Please design the rear housing of a two-pole 100 A, 400 V circuit breaker, 100,000 a year. It carries all live parts, beside arcs, on an earthed panel. Origin: middle of the panel face; x across, y up to the supply, z forward, in mm. Poles: x = ±15.5.

- Panel: M5 socket screws at y = ±66.5, driven from the front.
- Cover: meets it at z = 47; M3 screws at y = ±55.5. Its tongues close the gaps between the poles in front of crossbar and trip bar.
- Mechanism: 26.1 wide, centred on x = 15.5, foot at z = 7. Tapped M4 collars, 5.2 across, 1.3 long, point rearward at y = −6 and 15.5.
- Supply straps: rear face z = 10, M4 threads at y = 44.5, in collars 7 across and 1 long that point rearward.
- Trip units: rear face z = 21, M4 threads at y = −52.5, 3.5 left of each pole; 2.7 mm locating holes at y = −49 and −56, 5 right of it. Their dashpots reach back to z = 10 at y = −40.
- Crossbar (9.5 round, y = −2, z = 29) and trip bar (y = −20 to −12, above z = 33) span both poles, preassembled.
- Terminal cages: 16 × 11, at y = ±66.7.
- Arc chutes: one per pole, 21.6 wide with vent baffle, y = 30 to 51.3, foot at z = 10.
- Rear sheet: phenolic laminate, 62 × 117.4 × 0.8, glued into the rear to part the live screw heads from the panel.

The base has to insulate two poles from each other and from an earthed panel, with arcs close by. It is compression moulded in BMC, a thermoset that does not melt and needs no earth connection. Walls taper 0.6° and nothing undercuts, so it draws straight from the tool.

A middle wall, 2.6 mm thick at its front edge, parts the poles. Its two notches are open to the front, so the mechanism drops in with crossbar and trip bar already fitted.

The mechanism's collars enter 5.4 mm holes and locate it. The floor there is 1.7 mm thick, more than the collars' 1.3 mm, so the screws clamp the floor and not the collars. The M4 screws for mechanism, straps and trip units come from behind, with their heads sunk in 9.8 mm wells. These heads are live, and the mechanism's end only 1.7 mm from the earthed panel, so the rear sheet is glued over all the wells, in a recess 1.4 mm deep. The breaker must not be mounted without it.

The panel screws' earthed heads sit in wells 7 mm deep, whose plastic parts them from the terminals. Bores of 10.5 mm behind them, and pockets 30 mm deep in the corners, core out sections that would otherwise cure slowly.

CAD program (CadQuery, mm):

```python
"""Base."""

import math

import cadquery as cq

LENGTH, WIDTH = 150, 67
END, SIDE = LENGTH / 2, WIDTH / 2
POLE = 15.5
POLES = (POLE, -POLE)  # the mechanism stands over the first
DRAFT = 0.6
SEAM = 47
ROOF = 76
FLOOR, PAD, BAY_FLOOR = 7, 10, 4
ROOM_IN = 1.3
ROOM_OUT = 29.75
ROOM_END = 51.5
SEAM_LAP_Y = (-49, 34)
BAY, BAY_START, BAY_END = 8.6, 60, 73
BAND, RIM, RECESS = 16, 0.5, 1.4
NOTCH_W, NOTCH_D = 12, 2.6
GROOVE = [(2.1, END - 2.6), (5.4, END - 2.6), (4.9, END + 1), (2.8, END + 1)]
POCKET_X, POCKET_Y = (25.2, 31.4), (61.6, 72.8)
POCKET_DEPTH = 30
FIX_Y, FIX_D, FIX_BORE = 66.5, 6, 10.5  # for ISO 7045 M4 or ISO 4762 M5 panel screws
COVER_SCREW_Y = 55.5
NUT_SEAT = 7
FIX_SEAT = SEAM - 7
SHEET_W = 62
STRAP_T = 3
LAP_W = 18.4
STRAP_Z = 22.5
STRAP_COLLAR = 1
LINE_SCREW, LOAD_SCREW, FRAME_SCREWS = (0, 44.5), (-3.5, -52.5), [(0, -6), (0, 15.5)]
PIPS, PIP_D = [(5, -49), (5, -56)], 2.5
CHUTE_Y = (30, 50)
T = 1.2  # strip of the mechanism's frame
BAR = cq.Vector(-2, 29)
NECK = 9.5
TRIP_BAR_Z = 33.3
POT_Y = -40
MAGNET_T = 1.5
SHELF_Z = STRAP_Z - MAGNET_T
SHORT_SCREW = 6
LINE_SEATS = [(x, LINE_SCREW[1], PAD + STRAP_T - SHORT_SCREW) for x in POLES]
LOAD_SEATS = [(x + LOAD_SCREW[0], LOAD_SCREW[1], SHELF_Z - 2) for x in POLES]
FRAME_SEATS = [(POLE, y, FLOOR - 1.7) for _, y in FRAME_SCREWS]
SCREW_SEATS = LINE_SEATS + LOAD_SEATS + FRAME_SEATS
BOTH = (1, -1)
CORNERS = [(i, j) for i in BOTH for j in BOTH]


def block(xs, ys, start, end, draft=DRAFT):
    """Extrudes a rectangle from one height to another, narrowing by the draft."""
    return (
        cq.Workplane("XY", origin=(sum(xs) / 2, sum(ys) / 2, start))
        .rect(abs(xs[1] - xs[0]), abs(ys[1] - ys[0]))
        .extrude(end - start, taper=draft)
    )


def peg(x, y, d, start, end, draft=DRAFT):
    """Extrudes a disc from one height to another, narrowing by the draft."""
    return cq.Workplane("XY", origin=(x, y, start)).circle(d / 2).extrude(end - start, taper=draft)


def about(middle, half):
    return middle - half, middle + half


def times(sign, pair):
    return sign * pair[0], sign * pair[1]


def end_cuts():
    """Cable notches, and the dovetail grooves for a phase barrier, run through base and cover."""
    flare = ROOF * math.tan(math.radians(DRAFT))  # they widen from the rear to the roof
    notch = block(
        about(POLE, NOTCH_W / 2 + flare), (END - NOTCH_D - flare, END + 1 + flare), ROOF, 0
    )
    groove = (
        cq.Workplane("XY", origin=(0, 0, ROOF))
        .polyline(GROOVE)
        .close()
        .offset2D(flare, "intersection")
        .extrude(-ROOF, taper=DRAFT)
    )
    return notch.union(groove).mirror("YZ", union=True).mirror("XZ", union=True)


CROSSBAR_NOTCH, TRIP_NOTCH = about(BAR.x, NECK / 2 + 0.45), (-21.2, -11)

base = block(about(0, SIDE), about(0, END), 0, SEAM)
for x in POLES:  # rooms
    i, bay = x / POLE, about(x, BAY)
    room = times(i, (ROOM_IN, ROOM_OUT))
    base = (
        base.union(block(times(i, (ROOM_OUT, ROOM_OUT + 1.3)), SEAM_LAP_Y, SEAM, SEAM + 2))
        .cut(block(room, (POT_Y - 6.7, CHUTE_Y[0] - 2.5), SEAM, FLOOR))
        .cut(block(room, (-ROOM_END, POT_Y), SEAM, STRAP_Z + 2))
        .cut(block(about(x, 11.3), (CHUTE_Y[0] - 0.5, ROOM_END + 0.2), SEAM, PAD))
        .cut(block(bay, (20, BAY_END), SEAM, PAD))
        .cut(block(about(x, LAP_W / 2 + 0.5), (-BAY_START - 0.8, POT_Y), SEAM, SHELF_Z))
    )
    for j in BOTH:
        base = base.cut(block(bay, times(j, (BAY_START, BAY_END)), SEAM, BAY_FLOOR))
    for pip_x, pip_y in PIPS:  # they locate the trip unit
        base = base.union(peg(x + pip_x, pip_y, PIP_D, SHELF_Z, STRAP_Z - 0.2))
    base = base.cut(
        peg(x + LINE_SCREW[0], LINE_SCREW[1], 4.3 + STRAP_T, PAD, PAD - STRAP_COLLAR - 0.3, draft=0)
    )
for x, y, z in FRAME_SEATS:  # the frame's collars are its pilots
    base = base.cut(peg(x, y, 4.2 + T, z, FLOOR, draft=0))
base = (
    base.cut(block(about(0, 3), CROSSBAR_NOTCH, SEAM, BAR.y - NECK / 2 - 0.3))
    .cut(block(about(0, 3), TRIP_NOTCH, SEAM, TRIP_BAR_Z - 1))
    .cut(end_cuts())
)

# Rear: end bands, recess for the sheet, pockets and wells
base = base.cut(block(about(0, WIDTH), about(0, END - BAND), 0, RIM, draft=0)).cut(
    block(about(0, SHEET_W / 2 + 0.4), about(0, END - BAND), 0, RECESS, draft=0)
)
for i, j in CORNERS:
    base = base.cut(block(times(i, POCKET_X), times(j, POCKET_Y), 0, POCKET_DEPTH))
base = base.cut(
    cq.Workplane("XY")
    .pushPoints([(27.5, 5.5), (3, 5.5), (-27.5, 5.5)])
    .slot2D(15, 7, 90)
    .extrude(RECESS + 2.5)
)
for x, y, z in SCREW_SEATS:
    base = base.cut(peg(x, y, 9.8, 0, z)).cut(peg(x, y, 4.5, z, z + 3, draft=0))
for j in BOTH:
    base = (
        base.cut(peg(0, j * FIX_Y, FIX_BORE, 0, POCKET_DEPTH))
        .cut(peg(0, j * FIX_Y, FIX_D, POCKET_DEPTH, SEAM))
        .cut(peg(0, j * FIX_Y, 8.9, SEAM, FIX_SEAT))  # sinks the earthed head away from the terminals
    )
    nut = (  # ISO 10511 M3 nut, shut in by the rear sheet
        cq.Workplane("XY", origin=(0, j * COVER_SCREW_Y, 0))
        .polygon(6, 2 * 2.9 / math.cos(math.pi / 6))
        .extrude(NUT_SEAT, taper=DRAFT)
    )
    base = (
        base.cut(nut)
        .cut(peg(0, j * COVER_SCREW_Y, 4.8, SEAM, NUT_SEAT + 3))
        .cut(peg(0, j * COVER_SCREW_Y, 3.4, 0, SEAM, draft=0))
    )

result = base
```
